- Front sheet of an edge-lit panel light: it turns the light from a clear guide plate into a soft, even face.
- In front is a frame with a window of 329.5 x 215.5 mm. The frame must cover the sheet's edge by at least 2 mm all round.
- Behind it lies the guide, 336 x 220 x 3 mm. The sheet may not stand out beyond the guide, because the light sources sit against the guide's long edges.
- The guide's back carries fine bright lines, up to 2.8 mm apart, which must not show.
- Foam presses the whole stack forward against the frame.
- The edges reach about 60 °C in a hot room.
- 20,000 are needed each year.

This is a plain sheet, so it is die cut from opal polycarbonate; a mould would add nothing. Polycarbonate stays stiff at 60 °C and doesn't crack under the die as easily as brittle sheet.

At 336 x 220 mm it matches the guide. The frame then covers 2.25 mm at top and bottom and 3.25 mm at the sides, above the 2 mm asked for.

The bright lines lie 3 mm behind the sheet, on the far side of the guide. That is a little more than their widest spacing, so their light already overlaps when it reaches the opal.

The guide supports the sheet over its whole area, so 1.5 mm is thick enough. It weighs 336 x 220 x 1.5 mm x 1.2 g/cm³ = 133 g, and every further half millimetre would add 44 g to the head. The corners have a 1 mm radius, and there are no holes: frame and foam hold it.

CAD program (CadQuery, mm):

```python
"""Diffuser."""

import cadquery as cq

guide_w = 336
guide_h = 220
diffuser_t = 1.5

w = guide_w
h = guide_h
t = diffuser_t
r = 1

result = (
    cq.Workplane("XY")
    .box(w, h, t, centered=(True, True, False))
    .edges("|Z")
    .fillet(r)
)
```
